- Folding handle of a round basket, lifted by one hand out of a deep steam steriliser. The full basket weighs up to 12 kg.
- Datum: the line on which the handle turns, across the basket's middle.
- The wall is 368.4 mm inside and 370 mm outside. On the datum line it has two opposite notches, 6.5 × 6.5 mm, open at the top until a rim is welded over them. The rim is 6 mm round wire, centred on the wall's thickness, its centre 6.25 mm above the datum.
- Folded to either side, the handle lies on a 6 mm peg. The pegs' centres are 6 mm below the datum, and they reach from 152 to 184 mm from the basket's axis, square to the datum line.
- Room when folded: bottle tops 10 mm below the datum, the next basket 9 mm above. Outside the wall, stay within 193 mm of the axis.
- Steam at 134 °C, water.
- Two per machine, 1,200 a year.

The handle must fold flat between the bottles and the next basket, so it is a single 6 mm wire bent in one plane. 304 stands the steam. The wire turns in the 6.5 mm notches with 0.5 mm of play.

Its bar lies 160 mm from the turning line, which puts it on the pegs when folded. The bar has 97 mm of straight wire for the hand, and the legs slope out from it to the wall.

Each end carries 59 N. On its own, the corner beside the hand would see 59 × 130 / 21 = 365 MPa. The bar's middle would see the most: with the hand's pull spread over the 97 mm, each half of it acts 24 mm from the middle, which gives 59 × (185 − 24) / 21 = 452 MPa. Both are more than the 205 or so at which soft 304 yields. But the load also draws the ends inward. After about 0.3 mm, the top edges of the heads on them meet the rim, which holds the legs apart. About 34 N at each head, 155 mm below the bar, is enough to bring the bar's middle below yield, and the corner with it; this is to be tested with 12 kg.

The heads are 9 mm across, so they can't slip through the notches. They are upset before fitting, since the notches are still open then.

CAD program (OpenSCAD, mm):

```openscad
// Bail.

$fn = 96;

BASKET_R = 185;
BASKET_WIRE = 6;
BAIL_REACH = 160;

BAIL_END = BASKET_R + 5;
BAIL_HEAD = [9, 2.5];  // diameter, thickness

BEND_R = 12;
foot = [BASKET_R - 20, 0];
shoulder = [55, BAIL_REACH];
slope = atan2(shoulder.y - foot.y, foot.x - shoulder.x);
setback = BEND_R * tan(slope / 2);  // from a corner to the start of its bend
eps = 0.01;

// Straight wire along +x, from x = a to x = b
module wire(a, b) {
    translate([a, 0, 0])
        rotate([0, 90, 0])
            cylinder(d = BASKET_WIRE, h = b - a);
}

// Bent wire about the origin, counterclockwise from the angle start
module bend(start) {
    rotate([0, 0, start])
        rotate_extrude(angle = slope)
            translate([BEND_R, 0])
                circle(d = BASKET_WIRE);
}

module half_bail() {
    wire(foot.x + setback - eps, BAIL_END - BAIL_HEAD[1] / 2);

    translate([foot.x + setback, foot.y + BEND_R, 0])
        bend(270 - slope);

    translate([foot.x, foot.y, 0])
        rotate([0, 0, 180 - slope])
            wire(setback - eps, norm(shoulder - foot) - setback + eps);

    translate([shoulder.x - setback, shoulder.y - BEND_R, 0])
        bend(90 - slope);

    translate([BAIL_END - BAIL_HEAD[1], 0, 0])
        rotate([0, 90, 0])
            cylinder(d = BAIL_HEAD[0], h = BAIL_HEAD[1]);
}

module bail() {
    for (side = [0, 1])
        mirror([side, 0, 0])
            half_bail();

    translate([0, BAIL_REACH, 0])
        wire(-shoulder.x + setback - eps, shoulder.x - setback + eps);
}

bail();
```
